A steel battery pan sits behind the cross tube of a small robot's frame, and one rail along each side ties the two together; two are needed a year. Take the cross tube's rear face, at its lower edge and on the robot's centre line, as datum. The tube is 45 mm high. The pan reaches from 16.5 to 224.5 mm behind it, with its underside level with the datum; its side wall stands 140 mm out and is 40 mm high. In a bump the rear casters push up on the frame with 870 N, half for each side, 407 mm back. A cover's rim passes 46 mm above the datum. A caster sweeps a radius of 150 mm, play included, about an axis 362.5 mm back, which leans in to 204 mm out at the rail's height.

This is a short bracket in bending, and a length of 25 × 45 × 2 box tube does it with two saw cuts. S235 welds to the pan and the cross tube. At 45 mm high it matches the cross tube at top and bottom and stays 1 mm under the cover.

As if it carried its half alone, the rail sees 435 N at 407 mm, or 177 N m. The section modulus is about 2,900 mm³, so the stress is 61 MPa, well under 235.

The caster sets the length. A rail as long as the pan would have its outer corner 143 mm from the swivel axis, inside the 150 mm sweep. I stop at 207.5 mm, where that corner is 160 mm away. The last 17 mm of the pan goes without a rail.

The model, in FreeCAD:

```python
"""Side rail. It runs back along x from the middle of its front end, which lies 22.5 above the datum and 152.5 to the side.
POST_Y, CROSS_REAR and RAIL_END are measured from the robot's drive axle, 147.5 ahead of the datum."""

import FreeCAD as App
import Part
from FreeCAD import Vector

TUBE = 45
TUBE_WALL = 2
TUBE_R = 4
RAIL_W = 25
POST_Y = 125
CROSS_REAR = POST_Y + TUBE / 2
RAIL_END = 355


def rounded_bar(length, w, h, r):
    bar = Part.makeBox(length, w, h, Vector(0, -w / 2, -h / 2))
    long_edges = [e for e in bar.Edges if e.BoundBox.XLength > length / 2]
    return bar.makeFillet(r, long_edges)


def make_tube(length, w, h):
    outer = rounded_bar(length, w, h, TUBE_R)
    inner = rounded_bar(length, w - 2 * TUBE_WALL, h - 2 * TUBE_WALL, TUBE_R - TUBE_WALL)
    return outer.cut(inner)


SIDE_RAIL = (RAIL_END - CROSS_REAR, RAIL_W, TUBE)

result = make_tube(*SIDE_RAIL)
Part.show(result)
```
